Wanted: one contact that fits both C13 and C19 outlets of a power strip, 240,000 a year.

Datum: pin centre at the back of the outlet's nose. Pins are 2 mm thick and 4 or 6 mm wide, and come from the front. The chamber is 19.3 mm deep and 5.2 mm across the pin's thickness. Along its width it runs from 6.2 mm on one side to 3.8 on the other, and the contact must be free to shift 0.7 mm each way.

Behind the nose runs a copper bar, 0.8 x 6.35 mm on edge, centred 5.7 or 15.1 mm back. It has a 1.5 mm hole 2.85 mm along from the pin. In a C19 its near face is 2.2 mm off the pin's centre plane; in a C13 its outer face is 1.6 mm off, on the same side. A cover's floor lies 19.2 mm back.

Each contact carries up to 16 A, 20 N of pull and 33 N of push. Three together should hold a plug with 15 to 50 N.

At this volume a progressive die pays, so the contact is one folded strip of phosphor bronze, 0.61 mm thick and tin plated. The strip just fills the space between the two bar positions, 1.6 to 2.2 mm off centre, so the same tail meets either bar.

Two leaves 6.2 mm wide pinch the pin. Their throat is 1.45 mm, so a 2 mm pin spreads each by 0.275 mm. I estimate 14 N a leaf, to be tested; at a friction of 0.3, three contacts hold a plug with 25 N. The fold's inner radius is 1.25 mm, two thicknesses.

The body is 8.6 mm wide in a 10 mm chamber, which gives the 0.7 mm each way. The tail is 5.7 mm wide. Its shoulder bears on the nose against pull, and its end stands on the cover's floor against push. Holes at 5.7 and 15.1 mm match both bar depths, for a jig's peg and for solder.

The neck is 3.1 x 0.61 mm: 8.5 A/mm² at 16 A, but only 1.6 mm long.

CAD program (FreeCAD, mm):

```python
"""Contact."""

from math import cos, radians, sin, tan

import FreeCAD as App
import Part
from FreeCAD import Vector

SIDE, WALL = 45, 1.5
LINER_T = 0.5
BACK = 21.5  # depth of the back of all noses
COVER_T = 2
COVER_PLAY = 0.3
COVER_H = SIDE - WALL - LINER_T - COVER_PLAY - COVER_T - BACK  # the rear wall backs the covers
STRIP, FOLD_R, LEAF_R = 0.61, 1.25, 2.5
LEAF_W, JAW, SPINE_X, SPINE_Z = 6.2, 1.6, 5.5, (1.6, 8.5)  # JAW: half the width inside the fold
LEAF_ROOT, THROAT_Z, LEAF_IN, FLARE, FLARE_L = 10.2, 14.7, 13, 28, 1.9  # the throat is 1.45 wide: each leaf presses a pin of 2 with 14 N
TAIL_W, TAIL_L = 5.7, COVER_H  # the tail stands on the cover's floor, to one side and clear of its neighbour's
BAR_AT = {"E": 15.1, "N": 5.7, "L": 5.7}  # middles of the bars behind the noses: earth lies 9.4 further back than neutral, so the two cross 3 clear of each other
PEG_D = 1.5  # matching holes in tail and bar: the jig pegs each contact in place, and the solder runs through both

mid = JAW + STRIP / 2
throat = mid - (THROAT_Z - LEAF_ROOT) * tan(radians(LEAF_IN))
tip = (throat + FLARE_L * sin(radians(FLARE)), THROAT_Z + FLARE_L * cos(radians(FLARE)))


def leaf_side(d):
    """Corners of the leaf's face at distance d outward from its middle line."""
    lean = radians(LEAF_IN - FLARE) / 2
    miter = d / cos(radians(LEAF_IN + FLARE) / 2)
    return [
        (mid + d, SPINE_Z[0]),
        (mid + d, LEAF_ROOT + d * tan(radians(LEAF_IN) / 2)),
        (throat + miter * cos(lean), THROAT_Z + miter * sin(lean)),
        (tip[0] + d * cos(radians(FLARE)), tip[1] - d * sin(radians(FLARE))),
    ]


def edge_at(shape, point):
    """Selects the leaf's cross edge through a corner of its profile."""
    middle = Vector(0, *point)
    return min(shape.Edges, key=lambda e: e.CenterOfMass.distanceToPoint(middle))


# two leaves that pinch the pin
outer, inner = leaf_side(STRIP / 2), leaf_side(-STRIP / 2)
corners = [Vector(-LEAF_W / 2, y, z) for y, z in outer + inner[::-1]]
profile = Part.Face(Part.makePolygon(corners + corners[:1]))
leaf = profile.extrude(Vector(LEAF_W, 0, 0))
leaf = leaf.makeFillet(LEAF_R, [edge_at(leaf, inner[1]), edge_at(leaf, outer[2])])
leaf = leaf.makeFillet(LEAF_R + STRIP, [edge_at(leaf, outer[1]), edge_at(leaf, inner[2])])
other_leaf = leaf.mirror(Vector(0, 0, 0), Vector(0, 1, 0))

# the fold that joins them
fold_h = SPINE_Z[1] - SPINE_Z[0]


def rounded_block(x, half_w, radius):
    """Block from x onward, with its two upright edges at x rounded."""
    block = Part.makeBox(SPINE_X, 2 * half_w, fold_h, Vector(x, -half_w, SPINE_Z[0]))
    edges = [
        e
        for e in block.Edges
        if e.BoundBox.XMax < x + 0.01 and e.BoundBox.ZLength > fold_h / 2
    ]
    return block.makeFillet(radius, edges)


fold = rounded_block(-SPINE_X, JAW + STRIP, FOLD_R + STRIP)
fold_inside = rounded_block(STRIP - SPINE_X, JAW, FOLD_R)
fold = fold.cut(fold_inside)

neck = Part.makeBox(LEAF_W / 2, STRIP, SPINE_Z[0], Vector(0, JAW, 0))

# tail: its shoulder takes the plug's pull, its end the push
tail = Part.makeBox(TAIL_W, STRIP, TAIL_L, Vector(0, JAW, -TAIL_L))
for pole in "EL":
    peg = Part.makeCylinder(
        PEG_D / 2, 2 * mid, Vector(TAIL_W / 2, 0, -BAR_AT[pole]), Vector(0, 1, 0)
    )
    tail = tail.cut(peg)

result = fold.multiFuse([leaf, other_leaf, neck, tail]).removeSplitter()
Part.show(result)
```
